Contact strip hangs in a loop and must turn from nearly upright into a level guide without sliding on anything fixed. One arm on each side carries three free wheels under the strip's edge. Datum: the entry end of a side plate, its inner face and the strip's level line.

- Wheels: 45 mm across the tread, 58 mm across the flange, on M10 axles. The first tread must be level with the strip line; the last must take the strip within 20° of upright.
- Side plate: four M4 threads in its inner face, 5.5 and 22 mm from the end, 13.5 and 33 mm below the strip line. The screw heads are 7 mm across and stand towards the wheels.
- A guide rail lies above, its underside 8 mm below the strip line.
- A box stands below. Its upper corner, rounded to 3 mm, is 98 mm out from the plate's end and 85 mm below the strip line.
- Load: 10 N from the strip at the last wheel.
- 40 a year.

The arm is flat and lightly loaded, so it is laser-cut from 5 mm S355 with no bend. The holes are drilled in a jig, which gives the axles and screws rounder holes than the laser would.

The wheels sit on an arc of 144 mm radius, 35.5° apart. The strip then follows a path of about 166 mm radius over their treads and meets the last one 14.5° from upright. The middle wheel clears the box's corner by 3.4 mm, and neighbouring wheels are 30 mm apart. The first lies 4.5° past the top of the arc, so its flange clears the screw heads by about 2.5 mm.

The arm is 28 mm wide. With 10 N at the last wheel, about 170 mm from the screws, it sees 1,700 / (5 x 28² / 6) = 2.6 MPa. A tab 28 x 32 mm takes the four screws. The straight top edge lies directly under the guide rail.

The part in build123d (millimetres):

```python
"""Chute arm. Its origin is the centre of its arc."""

from dataclasses import dataclass
from math import cos, radians, sin
from build123d import *

DOWN = (0, 0, -1)
FOOT = (Align.CENTER, Align.CENTER, Align.MIN)
CLEARANCE = {3: 3.4, 4: 4.5, 5: 5.5, 6: 6.6, 8: 9, 10: 11, 16: 18}
COUNTERBORE = {3: 6.5, 4: 8, 5: 9.5, 6: 11, 8: 15, 16: 26}
LEAD_IN = 0.5
BASE_TOP = 65
TABLE_GAP = 81
TABLE_T = 12
TABLE_UNDER = BASE_TOP + TABLE_GAP
TABLE_TOP = TABLE_UNDER + TABLE_T
GUIDE_SEAT = 1
CARRIAGE_H = 16
SADDLE = (34, 46, 10)
PLATE_X = (-108, 106)
PLATE_H = 45
GUIDE_Z = TABLE_TOP - GUIDE_SEAT
SADDLE_Z = GUIDE_Z + CARRIAGE_H
PLATE_Z = SADDLE_Z + SADDLE[2]
PLATE_TOP = PLATE_Z + PLATE_H
RAIL_H = 11
RAIL_Z = PLATE_TOP - RAIL_H


def toward(x, z, distance, bearing):
    return x + distance * cos(radians(bearing)), z + distance * sin(radians(bearing))


CHUTE_X, CHUTE_R, ARM_W, ARM_T, ARM_SWEEP, ARM_TAB = -125, 144, 28, 5, 82, (-80, 32)
ARM_SCREWS = [(x, z) for x in (-102.5, -86) for z in (9, 28.5)]
CHUTE_Z = RAIL_Z - CHUTE_R - ARM_W / 2
FIRST_STATION, STATION_PITCH = 94.5, 35.5  # the top wheel clears the arm's screw heads by over 2
STATIONS = [toward(CHUTE_X, CHUTE_Z, CHUTE_R, FIRST_STATION + STATION_PITCH * i) for i in range(3)]


@dataclass(frozen=True)
class Holes:
    """Like holes, from their mouths along way; seat is a counterbore's diameter and depth."""
    kind: str
    d: float
    spots: list
    way: tuple
    depth: float
    through: bool = True
    seat: tuple = None
    pitch: float = 0

    @property
    def core_depth(self):
        return self.depth + 3 * self.pitch


def clearance(m, spots, way, depth, sunk=0):
    return Holes("drilled", CLEARANCE[m], spots, way, depth, seat=(COUNTERBORE[m], sunk) if sunk else None)


def drill(*groups):
    """Cuts holes into the part that is being built."""
    for h in groups:
        with Locations(*[Plane(spot, z_dir=h.way) for spot in h.spots]):
            Cylinder(h.d / 2, h.depth, align=FOOT, mode=Mode.SUBTRACT)
            if h.seat:
                Cylinder(h.seat[0] / 2, h.seat[1], align=FOOT, mode=Mode.SUBTRACT)
            if h.kind == "tapped" and not h.through:
                Cylinder(round(h.d - h.pitch, 1) / 2, h.core_depth, align=FOOT, mode=Mode.SUBTRACT)
            if h.kind == "reamed" and h.d >= 8:
                Cone(h.d / 2 + LEAD_IN, h.d / 2, LEAD_IN, align=FOOT, mode=Mode.SUBTRACT)
                if h.through:
                    with Locations((0, 0, h.depth - LEAD_IN)):
                        Cone(h.d / 2, h.d / 2 + LEAD_IN, LEAD_IN, align=FOOT, mode=Mode.SUBTRACT)


ARM_SCREW_HOLES = clearance(4, [(x - CHUTE_X, PLATE_Z + z - CHUTE_Z, ARM_T) for x, z in ARM_SCREWS], DOWN, ARM_T)
ARM_AXLES = Holes("drilled", 10.2, [(x - CHUTE_X, z - CHUTE_Z, ARM_T) for x, z in STATIONS], DOWN, ARM_T)

outer, inner, tab = CHUTE_R + ARM_W / 2, CHUTE_R - ARM_W / 2, (PLATE_X[0] - CHUTE_X, ARM_TAB[0] - CHUTE_X)
with BuildPart() as arm:
    with BuildSketch() as outline:
        with BuildLine():
            rims = [CenterArc((0, 0), r, 90, ARM_SWEEP) for r in (outer, inner)]
            Line(rims[0] @ 1, rims[1] @ 1)
            Polyline((0, inner), (tab[0], inner), (tab[0], outer - ARM_TAB[1]), (tab[1], outer - ARM_TAB[1]), (tab[1], outer), (0, outer))
        make_face()
        fillet(outline.vertices().sort_by(Axis.Y)[:2], 4)
    extrude(amount=ARM_T)
    drill(ARM_SCREW_HOLES, ARM_AXLES)

result = arm.part
```
